On the nose of a petrol drone, this part clamps the propeller and holds the spinner's tip. The propeller's hub is carbon, 48 mm across. Four M5 bolts with 8.5 mm heads pass through it on a 29 mm circle into the crankshaft, and must press on the hub evenly. The spinner is centred at its rear rim, and one M3 screw on the axis draws it back onto a seat 52 mm ahead of the hub's front face. The whole turns at up to 8,000 rpm with up to 5 N m of torque, so it has to run true. Forty a year are needed.

Both jobs lie on one axis, so I make one turned piece: a disc with a post. Turning the disc's front and the post in one chucking keeps them concentric, which matters at 8,000 rpm. 6061-T6 keeps the spinning mass low.

The disc is 40 mm across and 5 mm thick. The bolt heads reach 18.75 mm from the axis, so they sit wholly on it, and it spreads their pressure over the carbon.

The post is 12 mm thick and ends 52 mm ahead of the hub. It leaves just over 4 mm beside each bolt head, enough for a hexagon key and the head itself. Its end has an M3 thread 10 mm deep, more than three diameters, because the spinner comes off whenever the propeller does.

Four 5.5 mm holes on the 29 mm circle are drilled in a jig.

The model, in build123d:

```python
"""Propeller washer. Clamps the propeller, and carries the spinner on its post."""

import math
from build123d import *

ON_BASE = (Align.CENTER, Align.CENTER, Align.MIN)
CLEAR = {2.2: 2.5, 2.9: 3.3, 3: 3.4, 4: 4.5, 5: 5.5, 6: 6.6, 8: 9}  # clearance holes
PROP_BOLT_CIRCLE = 29
PROP_HUB = (48, 22)
BACKPLATE_T = 4
PROP_WASHER = (40, 5)
SPINNER_POST = 78


def circle_of(diameter, count=4, start=45):
    angles = [math.radians(start + 360 * k / count) for k in range(count)]
    return [(diameter / 2 * math.cos(a), diameter / 2 * math.sin(a)) for a in angles]


WASHER_Z = BACKPLATE_T + PROP_HUB[1]
WASHER_POST = (12, SPINNER_POST - WASHER_Z, 10)  # diameter, height, depth of its M3 thread

diameter, height, thread = WASHER_POST
with BuildPart() as washer:
    Cylinder(PROP_WASHER[0] / 2, PROP_WASHER[1], align=ON_BASE)
    Cylinder(diameter / 2, height, align=ON_BASE)
    chamfer(washer.edges().sort_by(Axis.Z)[-1], 0.5)
    with Locations((0, 0, height)):
        Hole(3 / 2, thread)
    with Locations(*circle_of(PROP_BOLT_CIRCLE)):
        Hole(CLEAR[5] / 2)

result = washer.part
```
